A beach crawler's track frame has two box rails on its inner side. This piece ties them together and holds the ends of one or two batteries. Datum: midway between the rails, in the plane of their side faces.

- Rails: welded-grade aluminium, 50 mm high, centred 120 mm above and below the datum.
- Battery lids end in the same plane. Their M6 threads, 16 mm deep, lie 9 mm fore and aft of the datum and 45 mm above and below it.
- Some carry a 6 mm dowel, 9 mm forward at mid height. It must sit firmly and stand 6 mm into a lid, to key the battery.
- Some carry a 40 mm zinc anode, with an M6 screw, on the datum.
- Load: 200 N m of bending in the plane of the rails' faces, at each rail, when the laden vehicle is twisted.
- Sea water and sand; 72 a year.

The bending at the rails decides the section. A strip 44 mm wide and 8 mm thick has a modulus of 8 x 44² / 6 = 2,580 mm³, so 200 N m gives 78 MPa. Welded 6061 bears about 110; 5 mm plate would reach 124.

The strap is laser-cut from 6061-T6 plate and welded to the rails, then anodised with the frame. At 270 mm long it laps each rail by 40 mm and stops 10 mm short of the rail's far edge, which leaves a ledge for the weld.

Four 7 mm holes pass the M6 battery screws with 0.5 mm of play all round. They lie nearer the middle, where the bending is less than half. The dowel's hole is reamed to 5.98 mm for a press fit. The anode's M6 thread goes right through the plate. Anodising insulates, and an anode protects only metal that it touches: where a strap carries one, the thread and the 40 mm seat round it are masked before anodising and stay bare. All straps get the same holes, so there is only one piece to cut and stock.

The model, in CadQuery:

```python
"""Battery strap."""

import cadquery as cq


def corners(x, y):
    return [(-x, -y), (x, -y), (x, y), (-x, y)]


CENTRE = [(0, 0)]
STRAP_T = 8
PEG_D = 6
STRAP_W = 44
STRAP_L = 270
BATTERY_PITCH = 380
SHELL_L = 345
BATTERY_BOLT_Z = 45
BATTERY_BOLT_AT = 8.5  # from the lid's sealing face, clear of its groove
BATTERY_BOLT_Y = (BATTERY_PITCH - SHELL_L) / 2 - BATTERY_BOLT_AT
STRAP_ANODE_HOLE = 6
STRAP_PEG_HOLE = PEG_D - 0.02

strap = (
    cq.Workplane("XY")
    .box(STRAP_W, STRAP_L, STRAP_T, centered=(True, True, False))
    .edges("|Z")
    .fillet(4)
    .faces(">Z")
    .workplane(origin=(0, 0, STRAP_T))
    .pushPoints(corners(BATTERY_BOLT_Y, BATTERY_BOLT_Z))
    .hole(7)
    .pushPoints(CENTRE)
    .hole(STRAP_ANODE_HOLE)
    .pushPoints([(BATTERY_BOLT_Y, 0)])
    .hole(STRAP_PEG_HOLE)
)

result = strap
```
